Design the power inlet of a 200 V servo motor. It carries three phases (5 A peak), a 24 V brake pair and earth, which must connect first. The cable plug will be made to suit it.

Datum: centre of the window in the housing's flat top; X across the motor, Y along it, Z up. The window is 14.2 × 11 mm, R2, narrowing 4° a side, in a wall 2.7 mm thick at X 0 and 3.6 mm at the window's ends. Threads: M1.6 at (−11.3, −6.4) and (11.3, 6.4) for you; M2 at (−11.3, 6.4) and (11.3, −6.4) for the plug's screws, which pass through your part.

Inside are sprung contacts for 1 mm pins, from Z −4.4 down to −8.5: phases at Y −2.7, X −4/0/4; brake, earth, brake at Y 2.7, X −3/0/3. Their holders begin at Z −4. A rubber ring, 0.9 wide and 1 high, follows a 16.6 × 13.4 mm line, R3.4.

Limits: 10 mm high; a joint lies 11.7 mm away along Y. IP67; 20,000 a year.

Six pins at fixed places, insulated and watertight: I mould the socket round them in flame-retardant PBT with 30 % glass. Each pin is double-ended, so its lower half plugs straight into the contacts and no lead is soldered to it.

The shroud, 15.6 × 11.6 mm with 1.2 mm walls, rises to 8.6 mm. Phase pins end at 6.6 mm and earth at 8.1 mm, so earth makes first and breaks last, still inside the shroud.

The 200 V and 24 V pins are 4.5 mm apart. A barrier, 2 mm high, runs between the rows and lengthens the path over the surface to about 8 mm; two more part the phases, and the pattern keys the plug. A plug turned round stops on the outer pins, whose pitches differ, but by then the earth pin is 1.5 mm inside the hole for the middle phase; so the plug's contacts must lie 2 mm behind its face. Below, a 3 mm spigot lines the window's metal edge and carries the same dividing wall. At the window's ends the last 0.6 mm of the edge stays bare, with about 2 mm of air between it and the phase pins.

The base is 28 × 18.2 mm, just enough for the screws outside the seal. Its groove is 0.8 mm deep, which squeezes the 1 mm ring by a fifth. Screw heads sink into pockets, and the ends are cored from below to avoid thick plastic.

The part in build123d (millimetres):

```python
"""Power socket."""

from build123d import *

CLEARANCE = {1.6: 1.8, 2: 2.3, 3: 3.4}
GLAND_W = 1.4
GLAND_DEEP = 0.8
POWER_BASE = (28, 18.2)
POWER_BASE_R = 2
POWER_BASE_H = 4.4
POWER_LAND_H = 4
POWER_SHROUD, POWER_SHROUD_R, POWER_SHROUD_H, POWER_WALL = (15.6, 11.6), 1.8, 8.6, 1.2
POWER_SCREW_PITCH, POWER_LAND, POWER_SCREW_SEAT = (22.6, 12.8), 3, 2.4
WINDOW, WINDOW_R, POWER_FLOOR, POWER_SPIGOT_L = (14.2, 11), 2, 2, 3
ROW_Y, PHASE_PITCH, BRAKE_PITCH, BARRIER_T, BARRIER_H = 2.7, 4, 3, 1.1, 2  # 200 V and 24 V lie 4.5 apart in air and 8 over the barriers
PHASE_PINS, BRAKE_PINS = [(k * PHASE_PITCH, -ROW_Y) for k in (-1, 0, 1)], [(k * BRAKE_PITCH, ROW_Y) for k in (-1, 0, 1)]  # U, V, W; brake, earth, brake
POWER_PIN_D = 1
POWER_COLLAR_D = 1.6
POWER_TAIL = 7.8
POWER_TIP = 6.6
POWER_GASKET = (16.6, 13.4, 3.4)
SOCKET_THREAD = 1.6
HEAD_POCKET_D = 3.4
PLUG_THREAD = 2  # each cable plug is screwed down, through its socket, into two M2 threads of the housing
POWER_FIXINGS = [(side * POWER_SCREW_PITCH[0] / 2, side * POWER_SCREW_PITCH[1] / 2) for side in (-1, 1)]
POWER_PLUG_HOLES = [(x, -y) for x, y in POWER_FIXINGS]
MOULD_DRAFT = 1


def outline(corners, plane=Plane.XY):
    """A polygon whose corners (x, y, radius) are rounded."""
    with BuildSketch() as sketch:
        with BuildLine():
            Polyline([corner[:2] for corner in corners], close=True)
        make_face()
        for x, y, radius in (corner for corner in corners if len(corner) > 2):
            fillet(sketch.vertices().sort_by_distance((x, y, 0))[0], radius)
    return plane * sketch.sketch_local


def half_section(corners):
    """Corners (r, z) or (r, z, radius) of a piece that is revolved about Z."""
    return outline(corners, Plane.XZ)


def revolved(corners):
    with BuildPart() as part:
        revolve(half_section(corners), Axis.Z)
    return part.part


def gasket_face(size, width):
    long, wide, radius = size
    with BuildSketch() as face:
        RectangleRounded(long + width, wide + width, radius + width / 2)
        RectangleRounded(long - width, wide - width, radius - width / 2, mode=Mode.SUBTRACT)
    return face.sketch


def make_power_pin(tip=POWER_TIP):
    """Its collar lies inside the socket's floor, and holds it both ways. The tail is a second pin, which plugs into a contact block."""
    r, collar, middle = POWER_PIN_D / 2, POWER_COLLAR_D / 2, POWER_FLOOR / 2
    return revolved([(0, -POWER_TAIL), (r / 2, -POWER_TAIL), (r, 0.6 - POWER_TAIL), (r, middle - 0.2), (collar, middle - 0.2), (collar, middle + 0.2), (r, middle + 0.2), (r, tip - 0.6), (r / 2, tip), (0, tip)])


mouth = [size - 2 * POWER_WALL for size in POWER_SHROUD]
with BuildPart() as socket:
    with BuildSketch():
        RectangleRounded(*POWER_BASE, POWER_BASE_R)
    extrude(amount=POWER_BASE_H, taper=MOULD_DRAFT)
    with BuildSketch(Plane.XY.offset(POWER_LAND_H)), GridLocations(*(pitch + POWER_LAND for pitch in POWER_SCREW_PITCH), 2, 2):
        RectangleRounded(3 * POWER_LAND, 3 * POWER_LAND, 2)
    extrude(amount=1, mode=Mode.SUBTRACT)
    with BuildSketch(Plane.XY.offset(POWER_LAND_H)):
        RectangleRounded(*POWER_SHROUD, POWER_SHROUD_R)
    extrude(amount=POWER_SHROUD_H - POWER_LAND_H, taper=MOULD_DRAFT)
    with BuildSketch(Plane.XY.offset(POWER_SHROUD_H)):
        RectangleRounded(*mouth, 0.8)
    extrude(amount=POWER_FLOOR - POWER_SHROUD_H, taper=MOULD_DRAFT, mode=Mode.SUBTRACT)
    with BuildSketch(Plane.XY.offset(POWER_FLOOR)):  # barriers round the phases, which also key the plug
        Rectangle(mouth[0], BARRIER_T)
        with GridLocations(PHASE_PITCH, 1, 2, 1):
            Rectangle(BARRIER_T, mouth[1] / 2, align=(Align.CENTER, Align.MAX))
    extrude(amount=BARRIER_H)
    with BuildSketch():  # the spigot lines the window, and parts the two rows
        RectangleRounded(WINDOW[0] - 0.8, WINDOW[1] - 0.8, WINDOW_R)
        RectangleRounded(WINDOW[0] - 2.6, WINDOW[1] - 2.6, WINDOW_R - 0.9, mode=Mode.SUBTRACT)
        Rectangle(WINDOW[0] - 2, BARRIER_T)
    extrude(amount=-POWER_SPIGOT_L)
    extrude(gasket_face(POWER_GASKET, GLAND_W), GLAND_DEEP, mode=Mode.SUBTRACT)
    with BuildSketch(), GridLocations(POWER_SCREW_PITCH[0], 1, 2, 1):  # cored out from below
        RectangleRounded(2.4, 7, 0.8)
    extrude(amount=2.6, taper=MOULD_DRAFT, mode=Mode.SUBTRACT)
    for thread, places in ((SOCKET_THREAD, POWER_FIXINGS), (PLUG_THREAD, POWER_PLUG_HOLES)):
        with Locations((0, 0, POWER_LAND_H)), Locations(places):
            CounterBoreHole(CLEARANCE[thread] / 2, HEAD_POCKET_D / 2, POWER_LAND_H - POWER_SCREW_SEAT)
    with Locations(PHASE_PINS + BRAKE_PINS):  # the pins are moulded in
        add(make_power_pin(), mode=Mode.SUBTRACT)

result = socket.part
```
